We need the air outlet of a filter tray, which must also guide the filter in. Heights count from the top of the tray's ledge, plan sizes from its centre.

The tray is 378 mm square inside; its ledge leaves a 340 mm square opening. A filter frame 364 mm square and 43.2 mm high rests on your part, pressed down with 845 N. Its pleats hang 6 mm above the frame's underside. Someone lowers it by hand, up to 5 mm off centre; it must end within 1 mm. Rivet tails stand 5.5 mm in from the walls near the corners, and 4 mm in at 132 mm from the middle of two walls. The fan case closes at 49 mm; its tabs hang 15 mm down, 142 to 168 mm from each wall's middle.

180 m³/h of clean air passes down through it. It stops a 12 mm finger, and a 100 N push from below must not reach the pleats. Wiped with isopropanol. 2,000 a year.

Holes of 10 mm stop the finger. A grid of 24 x 24 at 13.5 mm pitch gives 576 × 78.5 = 45,000 mm², so the air passes at 1.1 m/s and loses very little pressure. One turret tool punches them all, and the sheet is levelled afterwards. A plain margin of about 22 mm stays for the filter frame to stand on and for welding to the ledge.

The sheet is 304, 0.8 mm thick. Held all round, it stretches as a membrane; I estimate less than 5 mm of give at 100 N, against 6 mm available. That has to be tested.

Eight fingers, 20 mm wide, are folded up from the edges at 90 mm from each middle, clear of the rivets and the case's tabs. Their upright faces stand 0.8 mm from the filter. Near the top they flare at 40° to within 0.4 mm of the tray wall, so they catch a frame about 6 mm off and lead it past the rivet tails. They end at 48 mm, 1 mm under the case.

The part in CadQuery (millimetres):

```python
"""Outlet screen. Eight fingers stand up from its edge and flare out to the tray's walls: they lead the filter past the rivets and centre it."""

from math import cos, radians, sin, tan
import cadquery as cq

SIDE = 380
HALF = SIDE / 2
SHEET = 1
BEND = 2 * SHEET
FILTER = 364
SCREEN_T, SCREEN_HOLE, SCREEN_PITCH, SCREEN_COUNT = 0.8, 10, 13.5, (24, 24)
GUIDE_AT, GUIDE_W, GUIDE_H, GUIDE_FLARE, GUIDE_PLAY = 90, 20, 48, 40, 0.2

upright, tip = FILTER / 2 + 2 * SCREEN_T, HALF - SHEET - GUIDE_PLAY
flare = radians(GUIDE_FLARE)
knee = GUIDE_H - (tip - upright) / tan(flare)
outer_knee = knee - SCREEN_T * tan(flare / 2)

nearest = cq.selectors.NearestToPointSelector
finger = (
    cq.Workplane("XZ")
    .polyline([
        (FILTER / 2 - BEND, 0),
        (upright, 0),
        (upright, outer_knee),
        (tip - SCREEN_T + SCREEN_T * cos(flare), GUIDE_H - SCREEN_T * sin(flare)),
        (tip - SCREEN_T, GUIDE_H),
        (upright - SCREEN_T, knee),
        (upright - SCREEN_T, SCREEN_T),
        (FILTER / 2 - BEND, SCREEN_T),
    ])
    .close()
    .extrude(GUIDE_W / 2, both=True)
    # outsides of the two bends, then their insides
    .edges("|Y").edges(nearest((upright, 0, 0)) + nearest((upright - SCREEN_T, 0, knee)))
    .fillet(2 * SCREEN_T)
    .edges("|Y").edges(nearest((upright - SCREEN_T, 0, SCREEN_T)) + nearest((upright, 0, outer_knee)))
    .fillet(SCREEN_T)
)

screen = (
    cq.Workplane("XY")
    .rect(FILTER, FILTER)
    .rarray(SCREEN_PITCH, SCREEN_PITCH, *SCREEN_COUNT)
    .circle(SCREEN_HOLE / 2)
    .extrude(SCREEN_T)
)
for angle in (0, 90, 180, 270):
    for y in (-GUIDE_AT, GUIDE_AT):
        screen = screen.union(finger.translate((0, y, 0)).rotate((0, 0, 0), (0, 0, 1), angle))

result = screen
```
